A rope lifts an arm's carriage by a rod on the swivel's axis. One plate passes the pull from the rod to the carriage; design it for 12 machines a year, used indoors.

- Below it, four spacers, 16 mm across and 24 mm high, stand on a 108 mm circle at 45 degrees. They rest on a round plate of 160 mm, which sets the room.
- Above it, a ring of 128 mm outside and 84 mm inside is clamped by the same four M8 screws.
- The rod is 20 mm where it passes through, and must slide 3 mm when the rope goes slack.
- Under the plate the rod carries a washer, 37 mm across, which pulls upward with 1.6 kN in use and 3.0 kN at the winch's peak.
- Above the plate, a 70 mm flange on the rod comes to rest on it when the rope is slack.

The plate spans from the washer in the middle to four screws, so bending decides it. I take S355, 10 mm thick and 152 mm across.

Across the middle, half of the 3.0 kN acts between the screws, 38 mm out, and the washer's bearing ring, about 9 mm out: 1,500 N x 29 mm = 43.5 N m. The section there is 152 - 20.5 = 131.5 mm wide, with a modulus of 2.2 cm³, so the mean stress is about 20 MPa.

The centre hole is 20.5 mm. The rod slides freely in it, while the washer still bears all round. Four 9 mm holes pass the M8 screws.

Nothing on the plate needs a closer fit than laser cutting gives, so it is cut in one go, holes included, and coated. Both faces stay flat, because the washer and the flange land on them in turn.

CAD program (FreeCAD, mm):

```python
"""Lift plate."""

import math
import FreeCAD as App
import Part
from FreeCAD import Vector

LIFT_PLATE_D = 152
LIFT_PLATE_T = 10
STANDOFF_R = 54
TIE_D = 20


def sin(degrees):
    return math.sin(math.radians(degrees))


def cos(degrees):
    return math.cos(math.radians(degrees))


def circle_of(radius, count, z, start=0):
    return [Vector(radius * cos(start + 360 * k / count), radius * sin(start + 360 * k / count), z) for k in range(count)]


STANDOFFS = circle_of(STANDOFF_R, 4, 0, 45)
TIE_GUIDE = TIE_D + 0.5

plate = Part.makeCylinder(LIFT_PLATE_D / 2, LIFT_PLATE_T)
holes = [Part.makeCylinder(9 / 2, LIFT_PLATE_T, spot) for spot in STANDOFFS]
holes.append(Part.makeCylinder(TIE_GUIDE / 2, LIFT_PLATE_T))

result = plate.cut(holes)
Part.show(result)
```
